This carriage takes a ball nut's thrust, 15 kN either way and 17 in a stall, to a load plate. x from its middle, drive end negative; z from the module's base.

- Nut 50 × 77 on z 56, from x −48 to 29, with a 5 mm key. Ring M56 × 1.5, 12 wide, clamps its drive-end face with 22 kN. Screw 32.
- Two runner blocks, 48 wide, at y ±65, tops at z 69, M6 on 35 × 35; one sets the line. Up to 6.9 kN each.
- Load plate at z 100, y ±65: M8 at x ±30, 8 mm pin at 0.
- Slots for the ribs: 18 wide. Walls at y ±92.
- At y ±65: strip clamps, M4 at x −48 on z 89.5; link bars to a second carriage, which has no nut, on z 85.5, with 8 mm bushes at x 48.
- Grease enters from either side at x −36, z 78, and feeds nut and blocks at x −36.
- Switch magnets 8 × 3, both sides, x 40.
- Length 120; 800 a year.

The section hardly changes along its length, so the carriage is sawn from a 6061-T6 extrusion, then milled, bored and broached. A deck 14.5 mm thick joins two 15 mm ribs, which clear their slots by 1.5 mm a side and stand straight over the runner blocks.

The nut's seat is bored 89 mm deep from the drive end and stops on a shoulder, where the extruded 35 mm passage goes on. Nut and ring fill it exactly. Beside the ring's thread relief the wall is 33 − 28.2 = 4.8 mm, the thinnest round the nut. A broached keyway stops the nut turning.

One block lies against a milled stop face. The other has 0.5 mm of room, so the two can't fight over their spacing.

Grease channels from both sides end in a groove round the nut, so either nipple reaches everything. The feeds down to the blocks are 2 mm. The bushes sit 10 mm deep, which keeps them upright under thrust.

The model, in CadQuery:

```python
"""Nut carriage."""

import cadquery as cq

AXIS_Z = 56  # ball screw
TRACK_Y = 65  # rails, ribs, slots and strips
SLOT_W = 18
LEAD_IN = 0.5  # mouths of bores
DIE_R = 0.5  # half the radius of the extrusion's rounded corners
PITCH = {4: 0.7, 5: 0.8, 6: 1.0, 8: 1.25}
CORE = {4: 3.3, 5: 4.2, 6: 5.0, 8: 6.8}
CLEAR = {4: 4.5, 5: 5.5, 6: 6.6, 8: 9.0}
SEAT_Z = 33
GREASE_Z = 78
PRESS = 0.03
REAM_STOCK = 0.2
NUT_D = 50
NUT_L = 77
KEY_W = 5
NUT_KEY_X = 15
KEYWAY_TOP = 27
RING_D = 56
RING_W = 12
RELIEF_D = 56.4
RING_NOSE = 3
RUNNER_W = 48
RUNNER_H = 36
RUNNER_L = 58
RUNNER_HOLES = 35
RETURN_L = 14
FEED_X, FEED_D = (RUNNER_L + RETURN_L) / 2, 2  # a block's grease port, on top of its outer cap; the nut's is as wide, so they share a dose
M6_SINK_D = 11
PAD_L = 79.5
PAD_Z = 100
RIB_W = 15
PAD_SCREW_X, PIN_D = 30, 8  # M8 and 8 H7 for the load
PAD_THREAD, PIN_DEPTH = 15, 10
CARRIAGE_L, DECK_Y, DECK_TOP, HUMP_Z, BELLY_R, PASSAGE_D = 120, 89, 83.5, 89, 33, 35
DECK_Z, STOP_Y, STOP_H = SEAT_Z + RUNNER_H, TRACK_Y - RUNNER_W / 2, 6  # seats of the runner blocks
RUNNER_PLAY, RUNNER_SINK = 0.5, 6.5  # only the far block lies on a stop face; the near one has this room
STEP_SCREW_X = 48  # a clamp lies on a step at a pad's outer end, and a link bar at its inner end
STEP_Z, STEP_THREAD, LINK_Z = 89.5, 8.2, 85.5
NIPPLE_D = 6.35
NIPPLE_L = 5.5
NIPPLE_SINK_D = 8.2
NIPPLE_SINK = 2
NUT_NIPPLE_X = -FEED_X
CHANNEL_D, NUT_CHANNEL_Y, GREASE_GROOVE_W = 6.25, 18.5, 4
BRANCH_Z = 74.5
MAGNET_X, MAGNET_D, MAGNET_T, MAGNET_PLAY = 40, 8, 3, 0.2
NUT_X = RING_W - CARRIAGE_L / 2  # the nut's outer face
NUT_RING_SET_X = (NUT_X - RING_NOSE - CARRIAGE_L / 2) / 2
BUSH_D = 8
BUSH_SEAT = 10  # its depth in the carriage, which keeps it upright
UP = (True, True, False)
SIGNS = (-1, 1)


def mirrored(half):
    """A whole outline from its right half, which runs from the bottom to the top."""
    return [*half, *[(-u, v) for u, v in reversed(half)]]


def cut_cone(body, d_top, d_bottom, depth):
    """A conical cut down from each current point."""
    cone = cq.Solid.makeCone(d_top / 2, d_bottom / 2, depth, dir=cq.Vector(0, 0, -1))
    return body.cutEach(lambda loc: cone.moved(loc), True)


def lead_in(body, d, size=LEAD_IN):
    return cut_cone(body, d + 2 * size, d, size)


def drill_point(body, d):
    return cut_cone(body, d, 0, 0.18 * d)


def drill_depth(size, thread):
    return round(thread + 3 * PITCH[size], 1)


RUNNER_SCREWS = [(x * RUNNER_HOLES / 2, s * TRACK_Y + y * RUNNER_HOLES / 2) for s in SIGNS for x in SIGNS for y in SIGNS]


def carriage_section():
    """The extrusion of both carriages."""
    flat, rib = 14, RIB_W / 2
    half = [
        (flat, AXIS_Z - BELLY_R), (BELLY_R, AXIS_Z - flat), (BELLY_R, DECK_Z - STOP_H - (STOP_Y - BELLY_R)),
        (STOP_Y, DECK_Z - STOP_H), (STOP_Y, DECK_Z), (DECK_Y, DECK_Z), (DECK_Y, DECK_TOP),
        (TRACK_Y + rib, DECK_TOP), (TRACK_Y + rib, PAD_Z), (TRACK_Y - rib, PAD_Z), (TRACK_Y - rib, DECK_TOP),
        (2 * flat, DECK_TOP), (flat, HUMP_Z),
    ]

    def rounded(edge):
        c = edge.Center()
        return abs(c.y) < STOP_Y - 1 or (abs(c.y) > DECK_Y - 1 and c.z > DECK_Z + 1)

    passage = cq.Workplane("YZ", origin=(0, 0, AXIS_Z)).circle(PASSAGE_D / 2).extrude(CARRIAGE_L / 2, both=True)
    return (
        cq.Workplane("YZ")
        .polyline(mirrored(half)).close()
        .extrude(CARRIAGE_L / 2, both=True)
        .edges("|X").filter(rounded).fillet(2 * DIE_R)
        .cut(passage)
    )


def level(z):
    return cq.Workplane("XY", origin=(0, 0, z))


def carriage_sides(x, y=DECK_Y):
    return [cq.Workplane(cq.Plane((x, s * y, GREASE_Z), (1, 0, 0), (0, s, 0))) for s in SIGNS]


def on_ribs(*xs):
    return [(x, s * TRACK_Y) for s in SIGNS for x in xs]


def carriage(out, nipple_x, channel_y):
    """What both carriages share. out: the way along x of the end with the strip clamps; the cross channels end at channel_y."""
    play = cq.Workplane(origin=(0, -STOP_Y, DECK_Z - 2 * STOP_H)).box(CARRIAGE_L, 2 * RUNNER_PLAY, 2 * STOP_H, centered=UP)
    body = carriage_section().cut(play)
    for x, z in ((out * (PAD_L + CARRIAGE_L) / 2, STEP_Z), (-out * (PAD_L + CARRIAGE_L) / 2, LINK_Z)):
        body = body.cut(level(z).pushPoints(on_ribs(x)).box(CARRIAGE_L, SLOT_W, PAD_Z - LINK_Z, centered=UP))

    # M8 and pins in the pads
    body = (
        body.copyWorkplane(level(PAD_Z))
        .pushPoints(on_ribs(-PAD_SCREW_X, PAD_SCREW_X))
        .cboreHole(CORE[8], 8, PAD_THREAD, drill_depth(8, PAD_THREAD))
        .copyWorkplane(level(PAD_Z))
        .pushPoints(on_ribs(0))
        .cboreHole(PIN_D - REAM_STOCK, PIN_D, PIN_DEPTH, PIN_DEPTH + 1)
    )
    body = lead_in(body.copyWorkplane(level(PAD_Z)).pushPoints(on_ribs(0)), PIN_D)

    # clamp screws, and bushes for the link bar
    body = (
        body.copyWorkplane(level(STEP_Z))
        .pushPoints(on_ribs(out * STEP_SCREW_X))
        .cboreHole(CORE[4], 4, STEP_THREAD, drill_depth(4, STEP_THREAD))
        .copyWorkplane(level(LINK_Z))
        .pushPoints(on_ribs(-out * STEP_SCREW_X))
        .cboreHole(BUSH_D - REAM_STOCK, BUSH_D - PRESS, BUSH_SEAT, BUSH_SEAT + 0.5)
        .copyWorkplane(level(LINK_Z))
        .pushPoints(on_ribs(-out * STEP_SCREW_X))
        .hole(4, LINK_Z - DECK_Z)
    )
    body = lead_in(body.copyWorkplane(level(LINK_Z)).pushPoints(on_ribs(-out * STEP_SCREW_X)), BUSH_D, 0.3)

    # screws of the runner blocks
    body = (
        body.copyWorkplane(level(DECK_TOP))
        .pushPoints(RUNNER_SCREWS)
        .cboreHole(CLEAR[6], M6_SINK_D, RUNNER_SINK, DECK_TOP - DECK_Z)
    )

    # grease nipples, cross channels and branches to the blocks
    for side in carriage_sides(nipple_x):
        body = (
            body.copyWorkplane(side)
            .cboreHole(NIPPLE_D, NIPPLE_SINK_D, NIPPLE_SINK, NIPPLE_SINK + NIPPLE_L + 1)
            .copyWorkplane(side)
            .hole(CHANNEL_D, DECK_Y - channel_y)
        )
    return (
        body.copyWorkplane(level(BRANCH_Z + 2))
        .pushPoints(on_ribs(out * FEED_X))
        .hole(FEED_D, BRANCH_Z + 2 - DECK_Z)
    )


def along_screw(x):
    return cq.Workplane(cq.Plane((x, 0, AXIS_Z), (0, 1, 0), (-1, 0, 0)))


body = carriage(-1, NUT_NIPPLE_X, NUT_CHANNEL_Y)
for side in carriage_sides(NUT_NIPPLE_X, NUT_CHANNEL_Y):
    body = drill_point(body.copyWorkplane(side), CHANNEL_D)

body = (
    body.copyWorkplane(along_screw(-CARRIAGE_L / 2))
    .cboreHole(NUT_D, RING_D, RING_W, RING_W + NUT_L)
    .copyWorkplane(along_screw(NUT_X - RING_NOSE))
    .hole(RELIEF_D, RING_NOSE)
)
body = lead_in(body.copyWorkplane(along_screw(NUT_X)), NUT_D)
body = (
    body.copyWorkplane(along_screw(NUT_NIPPLE_X - GREASE_GROOVE_W / 2))
    .hole(RELIEF_D, GREASE_GROOVE_W)
    .cut(level(AXIS_Z).box(CARRIAGE_L, KEY_W, KEYWAY_TOP, centered=UP))
    .copyWorkplane(level(HUMP_Z))
    .pushPoints([(NUT_KEY_X, 0), (NUT_RING_SET_X, 0)])
    .hole(4, HUMP_Z - AXIS_Z)
)
for side in carriage_sides(MAGNET_X):
    body = body.copyWorkplane(side).hole(MAGNET_D + MAGNET_PLAY, MAGNET_T + MAGNET_PLAY)

result = body
```
